Lithium packs with soft pouches lie on a bare metal floor in a drone, and hard landings press them on its edges. They need a layer between.

- Two packs, 58 × 175 mm, 1.5 kg each, centred 30 mm either side of the middle line. Landing load: 9.4 g.
- The floor has six windows, 48 mm square with 6 mm corners, in two columns 60 mm apart and three rows 56 mm apart, centred under the packs.
- Behind the packs, stops begin 87.5 mm from the centre. In front, a panel stands at 97.5 mm.
- Packs slide in and out daily, so the layer must not shift.
- Water has to drain through the windows. 120 a year.

What hurts a pouch is the cut edge of a window. So the mat has six windows in the same places, but 46 mm square with 5 mm corners: the foam hangs 1 mm over each metal edge, and the water still gets out.

Firm EVA, 1 mm thick, is enough. In a landing a pack presses with 138 N on over 2,000 mm² of supported foam, which is less than 0.07 MPa. One piece of 118 × 178 mm serves both packs. It ends where the stops begin and runs 3 mm past the packs in front.

It is laser-cut from sheet, which needs no die for 120 a year, and bonded to the floor so that a sliding pack can't drag it along.

The part in build123d (millimetres):

```python
"""Pack mat. Firm EVA, which keeps the packs' pouches off the floor and overhangs the edges of its windows."""

from build123d import *

PACK = (58, 175, 72)
PACK_X = PACK[0] / 2 + 1
MAT, FLOOR_WINDOW, FLOOR_WINDOWS = 1, 48, (2 * PACK_X, 56, 2, 3)
CUT = Mode.SUBTRACT


def patch(u, v, r=0, mode=Mode.ADD):
    """A rectangle in a sketch, by its two ranges."""
    with Locations(((u[0] + u[1]) / 2, (v[0] + v[1]) / 2)):
        size = abs(u[1] - u[0]), abs(v[1] - v[0])
        RectangleRounded(*size, r, mode=mode) if r else Rectangle(*size, mode=mode)


with BuildPart() as mat:
    with BuildSketch():
        patch((-PACK[0] - 1, PACK[0] + 1), (-PACK[1] / 2 - 3, PACK[1] / 2))
        with GridLocations(*FLOOR_WINDOWS):
            RectangleRounded(FLOOR_WINDOW - 2, FLOOR_WINDOW - 2, 5, mode=CUT)
    extrude(amount=MAT)

result = mat.part
```
